This plate joins the left end of a pen gantry's cross beam to the housing that drives it. Use the cross screw's axis as datum, y to the back and z up.

The beam's end face is 20 deep and 16 high, centred at y = 0, z = -36. It has M4 threads at y = ±5 and 3 mm slip-fit dowel holes 4.5 above and below centre. It meets the plate's inner face. On the outer face sits the housing, y 27 to 51 and z -10 to 24. At y = 39 it has M4 threads at z = -4 and 19.5, and dowel holes at z = 2 and 13.5. A motor 42.3 mm square, centred on the datum, passes across the plate. The beam is cut to suit your thickness.

The drive can push with 160 N along y at z = 10. Squareness matters. 60 a year, dry office.

The motor decides the outline. A straight plate between the two joints would run through it, so the arm is an L: a foot under the motor and an upright behind it. The foot's top is at z = -24, which clears the motor by 2.8 mm, and the upright starts at y = 27, almost 6 mm behind it.

I mill it from 10 mm 6061. That holds 10 mm of each 16 mm dowel and leaves 6 for the mating part. The dowel holes are 2.98, a press fit here and a slip fit opposite, so dowels set the squareness and the M4 screws only clamp.

At the worst push the moment is 160 N x 46 mm = 7.4 N m. The foot is 20 high and 10 thick, so the stress from bending in the plate's own plane is 7,400 / 667 = 11 MPa. Four corners are rounded 4.5 mm.

The part in build123d (millimetres):

```python
"""Left arm."""

from build123d import *

SIDES = (-1, 1)
CLEAR = {2: 2.4, 3: 3.4, 4: 4.5}
DOWEL_PRESS = 2.98
Y_Z = 292
NUT_BLOCK_Y, NUT_BLOCK_L, NUT_BLOCK_TOP = 150, 24, 14
ARM_SCREWS, ARM_DOWELS = (-14, 9.5), (-8, 3.5)  # above the Y screw
X_Y, X_Z = 111, 282
ARM_T = 10
X_BEAM_W, X_BEAM_H, X_BEAM_TOP = 20, 16, 254
X_BEAM_Z = X_BEAM_TOP - X_BEAM_H / 2
X_BEAM_SCREWS, X_BEAM_DOWELS = (-5, 5), (-4.5, 4.5)  # side by side, and one over the other


def circles(points, d, mode=Mode.SUBTRACT):
    with Locations(*points):
        Circle(d / 2, mode=mode)


def corners(sketch, *points):
    return [sketch.vertices().sort_by_distance((x, y, 0))[0] for x, y in points]


def bridge_arm(nose, shoulder):
    """The plate from a nut block to the end of the X beam, about the X screw's axis."""
    y0, y1 = (NUT_BLOCK_Y - X_Y + s * NUT_BLOCK_L / 2 for s in SIDES)
    foot, top = X_BEAM_TOP - X_BEAM_H - X_Z, Y_Z + NUT_BLOCK_TOP - X_Z
    with BuildSketch(Plane.YZ) as side:
        Polygon((nose, foot), (y0 + 10, foot), (y1, foot + 22), (y1, top), (y0, top), (y0, shoulder), (nose, shoulder), align=None)
        fillet(corners(side, (y0, shoulder), (y0, top), (y1, top), (nose, shoulder)), 4.5)
        circles([(u, X_BEAM_Z - X_Z) for u in X_BEAM_SCREWS] + [(NUT_BLOCK_Y - X_Y, Y_Z + z - X_Z) for z in ARM_SCREWS], CLEAR[4])
        circles([(0, X_BEAM_Z + v - X_Z) for v in X_BEAM_DOWELS] + [(NUT_BLOCK_Y - X_Y, Y_Z + z - X_Z) for z in ARM_DOWELS], DOWEL_PRESS)
    extrude(side.sketch, ARM_T)


with BuildPart() as arm:
    bridge_arm(-X_BEAM_W / 2, -24)

result = arm.part
```
